Inside a small quadcopter, a cover must separate the battery from the flight board above it and keep the battery in place. Heights are from the shells' seam, y from the body's centre with the nose toward −y; mm.

- Battery: pouch cell 25 × 45 × 8, centred at y = 20, underside at z = −3.6. It warms in use and may swell.
- A foam strip 18 × 5 × 1.5 above the cell's middle presses it down.
- Belly floor: z = −4, open below the cell for a door with two tongues, 6 wide at x = ±7, at y = −13.
- The cell's plug, 10.2 × 5.2, passes forward at x = 0.
- Flight board: underside z = 6.8, from y = −27 to 29, on 1.4 mm screws at (±16.6, −16) and (±16.6, 18), into bosses that end at z = 5.5.
- The board's two 1.5 mm supply leads, 2.6 apart, run forward from (−9.3, −7.5) and need strain relief.
- 100,000 a year.

The board's four screws already pass beside the cell or ahead of it, so they can hold the bay too. It is a box of ABS, open below, with walls of 1 to 1.2 mm. Injection moulding forms it with a plain core from underneath.

Four ears 1 mm thick lie on the bosses. Round pads on them rise another 0.3 mm to meet the board at z = 6.8.

A saddle in the roof holds the supply leads. Its floor is 1.35 mm below the board, so the screws squeeze the 1.5 mm leads by 0.15 mm.

Two stops hang from the roof 0.5 mm ahead of the cell. They leave the middle free for its lead, and the front wall is open 20.8 mm wide for the plug and the door's tongues.

The roof has four windows of 9 × 16 mm. The board covers the front two, 0.3 mm above the roof, so heat leaves mainly through the rear two, which reach 10.5 mm past the board's end. The 7 mm web between the front and rear windows carries the foam. The gap under the foam is 7.6 mm, so it is pressed by 0.4 mm and can give when the cell swells.

CAD program (build123d, mm):

```python
"""Battery bay."""

import functools
import math
from build123d import *

WALL = 1.0
BOSS_DRAFT = 1
PLAY = 0.1
BELLY = -5
FLOOR = BELLY + WALL
CLEARANCE = 1.7
BATTERY_SIZE = (25, 45, 8)  # a cell 802542 with its protection board
BATTERY_Y = 20
BAY_HALF_WIDTH, BAY_FRONT, BAY_REAR, BAY_TOP = 13.2, -12, 43, 5.5
DOOR_FRONT = BAY_FRONT - WALL
TONGUES_X = (-7, 7)
TONGUE_WIDTH = 6
BATTERY_LEAD_D, LEAD_SQUEEZE = 1.5, 0.15  # 20 AWG
BOARD_Z = BAY_TOP + WALL + 0.3
LEAD_FLOOR = BOARD_Z - BATTERY_LEAD_D + LEAD_SQUEEZE
BOARD_SCREWS = [(x, y) for y in (-16, 18) for x in (-16.6, 16.6)]
BATTERY_LEAD_AT = (-9.3, -7.5)
BATTERY_LEAD_PITCH = 2.6
BOTTOM = (Align.CENTER, Align.CENTER, Align.MIN)


def slope(angle):
    return math.tan(math.radians(angle))


def tapered(outline, z0, z1, draft=BOSS_DRAFT):
    """A prism with that outline at z0, which narrows toward z1."""
    face = outline.faces()[0].moved(Location((0, 0, z0)))
    with BuildPart() as prism:
        extrude(face if face.normal_at().Z * (z1 - z0) > 0 else -face, amount=abs(z1 - z0), taper=draft)
    return prism.part


def post(d, z0, z1, draft=BOSS_DRAFT, x=0, y=0):
    """A round boss or core pin of diameter d at z0, which narrows toward z1."""
    r0, r1 = d / 2, d / 2 - abs(z1 - z0) * slope(draft)
    with BuildPart() as boss:
        with Locations((x, y, min(z0, z1))):
            if draft:
                Cone(*((r0, r1) if z1 > z0 else (r1, r0)), abs(z1 - z0), align=BOTTOM)
            else:
                Cylinder(r0, abs(z1 - z0), align=BOTTOM)
    return boss.part


def oblong(x0, x1, y0, y1, corner=0):
    with BuildSketch() as outline:
        with Locations(((x0 + x1) / 2, (y0 + y1) / 2)):
            RectangleRounded(abs(x1 - x0), abs(y1 - y0), corner) if corner else Rectangle(abs(x1 - x0), abs(y1 - y0))
    return outline.sketch


def pad(x0, x1, y0, y1, z0, z1, draft=0, corner=0):
    """A rib, pad or pocket with that rectangle at z0."""
    return tapered(oblong(x0, x1, y0, y1, corner), z0, z1, draft)


def bay_block(grow, z0, z1):
    return pad(-BAY_HALF_WIDTH - grow, BAY_HALF_WIDTH + grow, BAY_FRONT - grow, BAY_REAR + grow, z0, z1, 0.7, 0.6 + grow)


def lead_channel(grow, z0, z1):
    """The board's own battery lead lies in it, and the board's screws clamp it there."""
    (x, y), half = BATTERY_LEAD_AT, (BATTERY_LEAD_PITCH + BATTERY_LEAD_D) / 2 + 2 * PLAY + grow
    return pad(x - half, x + half, BAY_FRONT - 2 * WALL, y + 1.5 + grow, z0, z1, 3)


def doorway():
    """The battery plug is stowed through it, and the door's tongues tip in it."""
    half = TONGUES_X[1] + TONGUE_WIDTH / 2 + 0.4
    return pad(-half, half, DOOR_FRONT - 1, BAY_FRONT + 1, FLOOR - 1, BAY_TOP, BOSS_DRAFT)


@functools.cache
def make_battery_bay():
    stop = BATTERY_Y - BATTERY_SIZE[1] / 2 - 0.5
    with BuildPart() as saddle:
        add(lead_channel(WALL, BAY_TOP + WALL / 2, LEAD_FLOOR - WALL))
        add(bay_block(WALL + 0.22, BAY_TOP + WALL, FLOOR), mode=Mode.INTERSECT)
    with BuildPart() as bay:
        add(bay_block(WALL + 0.22, BAY_TOP + WALL, FLOOR))
        for x, y in BOARD_SCREWS:
            with BuildSketch(Plane.XY.offset(BAY_TOP)):
                add(oblong(math.copysign(BAY_HALF_WIDTH - 1, x), x + math.copysign(2.4, x), y - 2.4, y + 2.4 if y > 0 else BAY_FRONT + 4, 1.2))
            extrude(amount=WALL)
            add(post(4, BAY_TOP + WALL, BOARD_Z, 0, x, y))
        add([bay_block(0.12, FLOOR, BAY_TOP), doorway()], mode=Mode.SUBTRACT)
        add(saddle.part)
        for side in (-1, 1):
            add(pad(side * 8, side * (BAY_HALF_WIDTH + 0.5), stop - WALL, stop, BAY_TOP, BAY_TOP - 5, 0.5))  # keeps the cell in its place
        add([lead_channel(0, BOARD_Z, LEAD_FLOOR), *[post(CLEARANCE, BAY_TOP, BOARD_Z, 0, x, y) for x, y in BOARD_SCREWS]], mode=Mode.SUBTRACT)
        with BuildSketch(Plane.XY.offset(BAY_TOP)):
            with Locations((0, BATTERY_Y)), GridLocations(12, 23, 2, 2):
                RectangleRounded(9, 16, 2)  # cooling windows
        extrude(amount=WALL, mode=Mode.SUBTRACT)
    return bay.part


result = make_battery_bay()
```
